Behind a toy robot's smoked visor, 24 small lamps on a 54 × 44 mm board draw two eyes and a mouth. This piece keeps them apart as sharp dots. From the board's centre, in mm, each eye is centred on x = ±13 with lamps at (±5.4, 5), (±5.4, 1), (±1.8, 7.5) and (±1.8, -1.5) from there; the mouth's lamps are at x = ±1.8 and ±5.4, y = -12 and -15. An infrared receiver at (0, 15) needs a clear view 7 mm square. Two 2 × 10 mm screws at (±23.5, -8) come through the board from behind into 4.4 mm bosses of the head, whose tips are 3.1 mm ahead of the board's front face. There is no load beyond the screws' clamping. 100,000 a year.

The mask must be opaque, flat and held at a fixed distance from the lamps. Black ABS is opaque at 1.3 mm and absorbs stray light, so it needs no paint.

The plate has the board's outline, 54 × 44 mm, so little light gets round its edge. Each lamp has a 1.9 mm hole. The closest ones, in the mouth, are 3 mm apart, which leaves a web of 1.1 mm. The receiver looks through an 8 mm square window.

Two spacers 1.8 mm high stand on the back round the screw holes. With the plate they fill the 3.1 mm between board and bosses, so the screws that hold the board clamp the mask too and the plate doesn't press on the lamps. The spacers are 4.6 mm across with a 2.2 mm hole.

Holes and spacers all lie along the draw, so a plain two-plate mould makes it.

The model, in CadQuery:

```python
"""Light mask. A black plate with a hole for each lamp of the face.

x and y run from the board's centre; z runs forward from the plate's back, 1.8 mm ahead of the board's front face.
"""

import math
import cadquery as cq


def tan(degrees):
    return math.tan(math.radians(degrees))


RIB = 1.3
RIB_DRAFT = 0.6  # degrees, on the spacers; the holes are straight
BOARD = 1.6
SMALL_SCREW = (2, 6, 3.8)  # diameter, length, head; only the diameter is used here, as the board's screws are 10 long
VISOR_Z = 356
FACE_BOARD, FACE_BOARD_Z, MASK_Z = (54, 44), 14.6, 18
FACE_SCREWS = ((23.5, VISOR_Z - 8), (-23.5, VISOR_Z - 8))
EYE_LEDS = [(side * (13 + x), y) for x, y in ((-5.4, 5), (-5.4, 1), (-1.8, 7.5), (-1.8, -1.5), (1.8, 7.5), (1.8, -1.5), (5.4, 5), (5.4, 1)) for side in (1, -1)]
MOUTH_LEDS = [(side * x, y) for x in (1.8, 5.4) for y in (-12, -15) for side in (1, -1)]
RECEIVER_AT = (0, 15)


def post(at, diameter, z0, z1, draft=RIB_DRAFT):
    """A round post of that diameter at z0, narrowing by the draft toward z1."""
    length = abs(z1 - z0)
    return cq.Workplane(obj=cq.Solid.makeCone(diameter / 2, diameter / 2 - length * tan(draft), length, cq.Vector(*at, z0), cq.Vector(0, 0, z1 - z0)))


holes = [(x, y - VISOR_Z) for x, y in FACE_SCREWS]
receiver = (
    cq.Workplane("XY")
    .center(*RECEIVER_AT)
    .rect(8, 8)
    .extrude(RIB)
    .edges("|Z")
    .fillet(1)
)
part = (
    cq.Workplane("XY")
    .rect(*FACE_BOARD)
    .extrude(RIB)
    .edges("|Z")
    .fillet(4)
    .faces(">Z")
    .workplane(origin=(0, 0, 0))
    .pushPoints(EYE_LEDS + MOUTH_LEDS)
    .hole(2 * 0.95)
    .cut(receiver)
)
for at in holes:
    part = part.union(post(at, 4.6, 0, FACE_BOARD_Z + BOARD - MASK_Z))

screw_holes = (
    cq.Workplane("XY", origin=(0, 0, -3))
    .pushPoints(holes)
    .circle((SMALL_SCREW[0] + 0.2) / 2)
    .extrude(6)
)

result = part.cut(screw_holes)
```
